This part is the output face of a robot joint: the next arm link seats on it. Stations run back from that face.

- Link: 62 mm pilot bore; sixteen M3 screws on a 54 mm circle at 18°, with 0, 90, 180 and 270° empty. They pass through to threads behind the gear ring.
- Gear ring behind: 60 mm outside, ground, front face at 7.5 mm. It has eight M2.5 threads on the 54 mm circle, at 27 and 63° and every 90° from each.
- Cable tube, pressed in from behind: 15.04 mm nose, from 2.7 to 7.5 mm, with a 9 mm bore. An 8 mm harness leaves through the face.
- Customer's cover: eight radial M2 screws at 45° from 0°, at 5 mm.
- A fixed ring starts at 13 mm.
- Load: 66 N m peak, an estimated 125 N m in an emergency stop; 100 N m tilting.
- Dry factory air; 1,000 a year.

The disc centres three things on one axis: link, gear ring and cable tube. I turn it from 6061-T6 bar and anodise it. The tube seat and the recess for the gear ring are cut in one chucking.

The 62 mm rim reaches back to 10 mm, so it overlaps the gear ring by 2.5 mm with a 1 mm wall. The tube seat is 15 mm, and a 45° mouth opens the 9 mm bore to 12.5 mm so the harness meets no sharp edge at the face. The bore's rear edge, at 2.5 mm, lies open in the 0.2 mm gap before the tube's nose, where the harness would rub on a square corner, so it has a 0.3 mm chamfer.

The link's screws clamp through 3.2 mm holes. At 125 N m and a friction of 0.15 each needs 125 / (0.027 × 16 × 0.15) = 1.9 kN. Tilting adds 4 × 100 / (16 × 0.054) = 0.46 kN, and M3 can give both, 2.4 kN, in class 12.9; stainless A2-70 stops at about 1.8 kN and must not be used here. Eight M2.5 screws hold the disc before the link is on. Their counterbores are 2.7 mm deep, so the 2.5 mm heads stay below the link's seat.

The price of sharing one circle is a web of only 0.34 mm between a counterbore and the next M3 hole. The radial threads, 4 mm deep, fall where no through hole lies.

The model, in CadQuery:

```python
"""Output disc."""

import math
import cadquery as cq

EDGE, LEAD_IN = 0.3, 0.5  # broken edges; chamfers of pilots and seats
PITCH = {2: 0.4, 2.5: 0.45, 3: 0.5, 4: 0.7}  # ISO coarse threads
CLEARANCE = {2: 2.4, 2.5: 2.9, 3: 3.4}
DRILL_POINT = 140


def around(count, first=0):
    return [first + k * 360 / count for k in range(count)]


DISC_D, DISC_FLOOR_Z, DISC_END_Z = 62, 7.5, 10
BORE_D, BORE_MOUTH_D = 9, 12.5
OUTPUT_R, BOLT_HOLE_D = 27, 3.2
SPLINE_SCREW_ANGLES = around(4)  # under the disc, in the four free places
OUTPUT_ANGLES = [a for a in around(20) if a not in SPLINE_SCREW_ANGLES]
DISC_SCREW_ANGLES = around(4, 27) + around(4, 63)
DISC_COUNTERBORE_D, DISC_SCREW_Z = 4.6, 2.7  # the heads lie below the face that the link seats on
DISC_RADIAL_ANGLES, DISC_RADIAL_Z = around(8), 5
RADIAL_THREAD, RADIAL_DEPTH = 2, 4
SPLINE_D = 60
FRONT_BEARING = (15, 24, 5, 9)  # a 6802 on the cable tube, behind the disc: bore, outside, width, station; the tube's seat in the disc is as wide as its bore
TUBE_SEAT_Z = 2.5


def profile(*corners):
    """A closed turned profile as (diameter, z) points. A third number chamfers that corner."""
    points = []
    for k, (d, z, *size) in enumerate(corners):
        if not size:
            points.append((d, z))
            continue
        for other in (corners[k - 1], corners[(k + 1) % len(corners)]):
            share = size[0] / math.hypot((other[0] - d) / 2, other[1] - z)
            points.append((d + (other[0] - d) * share, z + (other[1] - z) * share))
    return points


DISC = profile(
    (BORE_MOUTH_D, 0), (DISC_D, 0, LEAD_IN), (DISC_D, DISC_END_Z, 0.2), (SPLINE_D, DISC_END_Z, EDGE), (SPLINE_D, DISC_FLOOR_Z),
    (FRONT_BEARING[0], DISC_FLOOR_Z, LEAD_IN), (FRONT_BEARING[0], TUBE_SEAT_Z), (BORE_D, TUBE_SEAT_Z, EDGE), (BORE_D, (BORE_MOUTH_D - BORE_D) / 2))


def turned(points):
    return cq.Workplane("XZ").polyline([(d / 2, z) for d, z in points]).close().revolve(360, (0, 0), (0, 1))


def point_length(d):
    return d / 2 / math.tan(math.radians(DRILL_POINT / 2))


def core_d(thread):
    return thread - PITCH[thread]


def core_depth(thread, depth):
    return depth + 3 * PITCH[thread]


def tapped_hole(thread, depth):
    """A blind thread in its deeper core hole, from z = 0 down."""
    core, floor = core_d(thread), core_depth(thread, depth)
    return turned([(0, 1), (thread, 1), (thread, -depth), (core, -depth), (core, -floor), (0, -floor - point_length(core))])


def bolt_circle(r, angles):
    return [(r * math.cos(math.radians(a)), r * math.sin(math.radians(a))) for a in angles]


disc = (
    turned(DISC)
    .copyWorkplane(cq.Workplane("XY").workplane(invert=True))
    .pushPoints(bolt_circle(OUTPUT_R, OUTPUT_ANGLES))
    .hole(BOLT_HOLE_D, DISC_END_Z)
    .pushPoints(bolt_circle(OUTPUT_R, DISC_SCREW_ANGLES))
    .cboreHole(CLEARANCE[2.5], DISC_COUNTERBORE_D, DISC_SCREW_Z, DISC_END_Z)
)

radial_hole = (
    tapped_hole(RADIAL_THREAD, RADIAL_DEPTH)
    .rotate((0, 0, 0), (0, 1, 0), 90)
    .translate((DISC_D / 2, 0, DISC_RADIAL_Z))
)
for angle in DISC_RADIAL_ANGLES:
    disc = disc.cut(radial_hole.rotate((0, 0, 0), (0, 0, 1), angle))

result = disc
```
